The drive shaft of a tracked stair climber runs in two ball bearings, one in each side plate. The other bearing fixes the shaft endways. This part holds the second one, and must let it find its own place along the shaft. 300 a year.

Datum: the side plate's outer face, outward positive.

- Plate: 5 mm thick, 50 mm hole, four M4 threads on a 61 mm circle at 45 degrees to the vertical.
- Bearing: 20 × 47 × 14 mm, from 0 to 14 mm, its inner ring fast on the shaft.
- Inside the plate the shaft is 28 mm thick.
- A pulley turns around this part: its hollow is 76.5 mm across, with its floor at 21 mm.
- The part goes on from outside.
- Radial load 4.3 kN, at 20 rpm.
- The ends of the plates may differ by a few tenths of a millimetre.

The bearing must sit out in the pulley's hollow, so I turn a flanged ring from 6061-T6 bar. Bore, spigot and flange share one axis.

The flange is 74 mm across and 20 mm long. It clears the turning pulley by 1.25 mm around and 1 mm at the floor. A 49.8 mm spigot, 4.5 mm long, centres it in the plate's hole and stays inside the plate's thickness.

The bore is 47.02 mm, so the outer ring can slide. It runs on 1 mm past the bearing's inner face before a lip of 40 mm bore. That millimetre takes up differences in the plates and in heat growth. The lip clears the 28 mm shaft.

The load spreads over 47 × 14 mm, or 6.5 MPa. Four 4.5 mm holes run the full length and are countersunk, so no screw head stands out toward the pulley.

CAD program (CadQuery, mm):

```python
"""Floating housing."""

import cadquery as cq

CLEAR = {3: 3.4, 4: 4.5, 5: 5.5, 6: 6.6, 8: 9, 10: 11}  # ISO 273 clearance holes
SINK = {3: 6.8, 4: 9, 5: 11.3, 6: 13.5, 10: 22.5}  # countersinks for ISO 10642 heads
LEAD_IN, PRESS = 0.5, 0.02
BIG_BEARING = (20, 47, 14, 28.6)
HOUSING_D = 74
HOUSING_LONG = 20
HOUSING_LIP = 40
HOUSING_PCD = 61
HOUSING_SPIGOT = (49.8, 4.5)
HOUSING_FLOAT = 1

HOUSING_OUTSIDE = [
    (HOUSING_SPIGOT[0] - 1, -HOUSING_SPIGOT[1]),
    (HOUSING_SPIGOT[0], LEAD_IN - HOUSING_SPIGOT[1]),
    (HOUSING_SPIGOT[0], 0),
    (HOUSING_D, 0),
    (HOUSING_D, HOUSING_LONG - LEAD_IN),
    (HOUSING_D - 1, HOUSING_LONG),
]


def housing_inside(side):
    """Side 1 is this part: its bearing slides, and has room before the lip. Side -1 is the other bearing's housing, where the bearing is pressed against the lip."""
    seat, floor = (BIG_BEARING[1] - PRESS, 0) if side < 0 else (BIG_BEARING[1] + PRESS, -HOUSING_FLOAT)
    return [
        (BIG_BEARING[1] + 1, HOUSING_LONG),
        (seat, HOUSING_LONG - LEAD_IN),
        (seat, floor),
        (HOUSING_LIP, floor),
        (HOUSING_LIP, -HOUSING_SPIGOT[1]),
    ]


profile = HOUSING_OUTSIDE + housing_inside(1)

part = (
    cq.Workplane("XZ")
    .polyline([(d / 2, z) for d, z in profile])
    .close()
    .revolve(360, (0, 0), (0, 1))
)

result = (
    part.copyWorkplane(cq.Workplane("XY", origin=(0, 0, HOUSING_LONG)))
    .polarArray(HOUSING_PCD / 2, 45, 360, 4)
    .cskHole(CLEAR[4], SINK[4], 90)
)
```
